The top of a parcel drone needs a weather cover over its decks, battery packs and electronics. Heights are from the ground, lengths from the craft's middle. Inside stand a deck 286 mm wide and 464 mm long at 408 mm, and two antennas up to 466 mm, 195 mm fore and aft. Packs are changed daily from above through a 244 x 310 mm deck opening, and a flight controller 336 mm forward is reached separately. Four 40 mm round arm roots pass out to the sides, 195 mm fore and aft, rising 20 degrees; their axes are at 408 mm where they are 210 mm from the middle plane. An M12 stop switch sits in the tail. Below, a waist ring joins on along an oval about 470 x 1,050 mm, from 499 mm forward to 552 mm aft, at 276 mm beside the middle, 330 mm at the nose and 412 mm at the tail. Beside the craft's middle, rotor tips come within 260 mm of the middle plane. Rain falls from above, and 100 covers are wanted a year.

At 100 a year a metre-long cover can't repay an injection tool, so I vacuum-form it from ABS to a 1.2 mm wall, rout the openings and paint it. Everything must then draw off one plug: the sides lean inward all the way up, and even the lower rim has 0.25 mm of draft.

That rim is a 10 mm lap outside the waist ring, so water runs over the joint like over a shingle. Seen from above, the half width of 235 mm stays 25 mm inside the middle rotors' tips. The back is crowned, which sheds rain and stiffens the thin sheet, but this part keeps it only at the nose: from 277 mm forward to the tail the lid's opening takes all of it. There a ledge bonded under the opening's edge must stiffen the shell.

One continuous opening serves the lid over the packs and a 208 mm wide nose hatch over the flight controller, with a small notch at its front for prying the hatch up. The arm holes are 48 mm, 4 mm clear all round, so foam can seal them while the arms move. The tail has a 12.2 mm hole for the switch.

The part in build123d (millimetres):

```python
"""Upper shell."""

import functools
import math
from build123d import *

SKIN = 1.2
SEAM = 0.8
LAP = 10
LAP_DRAFT = 0.25
SKIRT = (235, -499, 552, 2.4, 2.75, 330, 276, 412)
RIDGE = (166, -471, 485, 2.6, 2.65)
SPINE_Y, SPINE = (-480, 490), (358, 532, 455, 561, 510, 463, 434)  # control heights of the back's middle line
CROWN = 0.0022  # the back falls by this times x squared
RIDGE_ROUND, BEAD_W, BEAD_H = 8, 22, 2.5
TOP_CENTRE_Y = 130
LID_FRONT, LID_DROP = -277, 14  # the lid's side seam lies this far down from the ridge
HATCH_W, HATCH_FRONT, HATCH_NOTCH = 208, -387, (24, 8.6)
AROUND = [math.pi / 2 + k * math.pi / 24 for k in range(48)]
ARM_HOLE_D = 48
SWITCH_AT = 1.58
PANEL_D = 12
MID_X, MID_Z, BANK_TILT = 593, 540, 8
BOOM_SWEEP = 10
ARM_Y, ARM_RISE = 195, 20
TEE_AT = ARM_Y / math.cos(math.radians(BOOM_SWEEP))
TEE_IN = TEE_AT * math.sin(math.radians(BOOM_SWEEP))
TEE_X, TEE_Z = MID_X - TEE_IN * math.cos(math.radians(BANK_TILT)), MID_Z - TEE_IN * math.sin(math.radians(BANK_TILT))
ARM_SLOPE = math.tan(math.radians(ARM_RISE))
ARM_Z = TEE_Z - TEE_X * ARM_SLOPE  # where the arms' axes cross the middle plane
ROOT_AT = 239
COLLAR_LOW = -13
DOWN = (Align.CENTER, Align.CENTER, Align.MAX)


def sink(d, depth):
    Cylinder(d / 2, depth, align=DOWN, mode=Mode.SUBTRACT)


def bezier(points, f):
    n = len(points) - 1
    return functools.reduce(lambda a, b: a + b, (p * (math.comb(n, k) * f ** k * (1 - f) ** (n - k)) for k, p in enumerate(points)))


def oval(shape, t):
    """The point at angle t of an oval, with its heights if it has any."""
    half, nose, tail, fore, aft = shape[:5]
    c, s = math.cos(t), math.sin(t)
    n = (fore + aft) / 2 + (aft - fore) / 2 * s
    q = (abs(c) ** n + abs(s) ** n) ** (-1 / n)
    front, middle, back = shape[5:] or (0, 0, 0)
    rise = (front - middle) * (-q * s) ** 3 if s < 0 else (back - middle) * (q * s) ** 5
    return Vector(half * q * c, (nose + tail + (tail - nose) * q * s) / 2, middle + rise)


def back_point(x, y, above=0):
    """The point of the crowned back over x, y, lifted along its normal, and that normal."""
    f, run = (y - SPINE_Y[0]) / (SPINE_Y[1] - SPINE_Y[0]), SPINE_Y[1] - SPINE_Y[0]
    normal = Vector(2 * CROWN * x, (bezier(SPINE, f - 0.001) - bezier(SPINE, f + 0.001)) / (0.002 * run), 1).normalized()
    return Vector(x, y, bezier(SPINE, f) - CROWN * x * x) + normal * above, normal


def on_back(p, above=0):
    return back_point(p.X, p.Y, above)[0]


def flank(a, b, f, start, end, low=0.3, high=0.7):
    """An S-curve from a up to b that leaves a nearly upright."""
    run, rise = Vector(b.X - a.X, b.Y - a.Y), Vector(0, 0, b.Z - a.Z)
    return bezier([a, a + run * start + rise * low, a + run * end + rise * high, b], f)


def beside(line, t, inward, up):
    along = oval(line, t + 0.001) - oval(line, t - 0.001)
    return oval(line, t) + Vector(-along.Y, along.X).normalized() * inward + Vector(0, 0, up)


def outer_lap(line, t, f):
    return beside(line, t, -LAP_DRAFT * math.cos(f * math.pi / 2), LAP * (f - 0.5))


def in_band(s, count):
    band = min(max(int(s), 0), count - 1)
    return band, s - band


def side(t, below):
    """The upper shell's side, from the skirt (0) to so many mm below the ridge (1)."""
    skirt, ridge = outer_lap(SKIRT, t, 1), on_back(oval(RIDGE, t), BEAD_H)
    return lambda f: flank(skirt, ridge, f * (1 - below / (ridge - skirt).length), 0.01, 0.56, 0.3 + 0.25 * max(math.sin(t), 0) ** 4, 0.72)


def body(t, s):
    """The upper shell with its covers. Bands: 0 lap, 1 side, 2 ridge, 3 bead, 4 back."""
    band, f = in_band(s, 5)
    if band == 0:
        return outer_lap(SKIRT, t, f)
    if band == 1:
        return side(t, RIDGE_ROUND)(f)
    ridge, centre = oval(RIDGE, t), Vector(0, TOP_CENTRE_Y)
    inward = lambda mm: ridge + (centre - ridge).normalized() * mm
    if band == 2:
        return bezier([side(t, RIDGE_ROUND)(1), on_back(ridge, BEAD_H), on_back(inward(RIDGE_ROUND), BEAD_H)], f)
    if band == 3:
        return on_back(inward(RIDGE_ROUND + (BEAD_W - RIDGE_ROUND) * f), BEAD_H * (1 - f * f * (3 - 2 * f)))
    return on_back(inward(BEAD_W) + (centre - inward(BEAD_W)) * (0.7 * f))


def on_tail(s):
    """A place on the tail's middle line, facing outward."""
    forward = body(math.pi / 2, s + 0.01) - body(math.pi / 2, s - 0.01)
    return Plane(body(math.pi / 2, s), x_dir=(1, 0, 0), z_dir=forward.cross(Vector(1, 0, 0))).location


def ring(surface, s, depth=0):
    """The points round a surface at s, sunk by depth."""
    e, points = 1e-4, []
    for t in AROUND:
        up = (surface(t, s + e) - surface(t, s)).normalized() + (surface(t, s) - surface(t, s - e)).normalized()
        points.append(surface(t, s) - (surface(t + e, s) - surface(t - e, s)).cross(up).normalized() * depth)
    return points


def loop(points):
    return Wire([Edge.make_spline(points, periodic=True, parameters=list(range(len(points) + 1)))])


def bands(surface, first, last, depth=0):
    """One lofted face for each band, and the wires at both ends."""
    rows = [[loop(ring(surface, band + k / 8, depth)) for k in range(9)] for band in range(first, last)]
    return [Shell.make_loft(wires).face() for wires in rows], rows[0][0], rows[-1][-1]


def strip(a, b):
    return Shell.make_loft([a, b], ruled=True).face()


def sewn(faces):
    return Solid(Shell(faces)).fix()


@functools.cache
def moulding(surface, first, last, floor=False, roof=False, depth=0, thickness=SKIN):
    """A wall of even thickness under a surface, open at both ends unless it has a floor or a roof."""
    (outer, low, high), (inner, low_in, high_in) = bands(surface, first, last, depth), bands(surface, first, last, depth + thickness)
    bottom = [Face(low), Face(low_in)] if floor else [strip(low, low_in)]
    top = [Face.make_surface(high), Face.make_surface(high_in)] if roof else [strip(high, high_in)]
    return sewn(outer + inner + bottom + top)


def flat(points):
    return Face(loop([Vector(p.X, p.Y) for p in points]))


def lid_outline(grow):
    """The lid seen from above, to the middle of its seams and grow beyond."""
    points = [side(t, LID_DROP)(1) for t in AROUND]
    wire = loop([Vector(p.X, p.Y) for p in points])
    with BuildSketch() as outline:
        add(flat([Vector(p.X, p.Y) + wire.tangent_at(Vector(p.X, p.Y)).cross(Vector(0, 0, grow)) for p in points]))
        split(bisect_by=Plane.XZ.offset(grow - LID_FRONT), keep=Keep.BOTTOM)
        fillet(outline.vertices().group_by(Axis.Y)[0], max(5 + grow, 4.5))
    return outline.sketch


def hatch_outline(grow, past=0):
    with BuildSketch() as outline:
        with Locations((0, (HATCH_FRONT + LID_FRONT + past) / 2)):
            RectangleRounded(HATCH_W + 2 * grow, LID_FRONT + past - HATCH_FRONT + 2 * grow, max(4 + grow, 4.2))
    return outline.sketch


SWITCH = on_tail(SWITCH_AT)


def shell_opening():
    with BuildSketch() as opening:
        add([lid_outline(SEAM / 2), hatch_outline(SEAM / 2, 10)])
        with Locations((0, HATCH_FRONT)):
            SlotOverall(*HATCH_NOTCH)  # to pry the hatch up
    return opening.sketch


@functools.cache
def make_upper_shell():
    with BuildPart() as shell:
        add(moulding(body, 0, 5))
        extrude(shell_opening(), amount=MID_Z, dir=(0, 0, 1), mode=Mode.SUBTRACT)
        with Locations(*ARM_HOLES):
            sink(ARM_HOLE_D, 60)
        with Locations(SWITCH * Pos(0, 0, 1)):
            sink(PANEL_D + 0.2, 5)
    return shell.part


SIDES = [Rot(0, 0, 0), Rot(0, 0, 180)]  # the right arms are the left ones turned round
ARMS = [s * Pos(0, y, ARM_Z) * Rot(0, 90 - ARM_RISE, 180) * Pos(0, 0, ROOT_AT) for s in SIDES for y in (-ARM_Y, ARM_Y)]
ARM_HOLES = [arm * Pos(0, 0, COLLAR_LOW - 3) for arm in ARMS]

result = make_upper_shell()
```
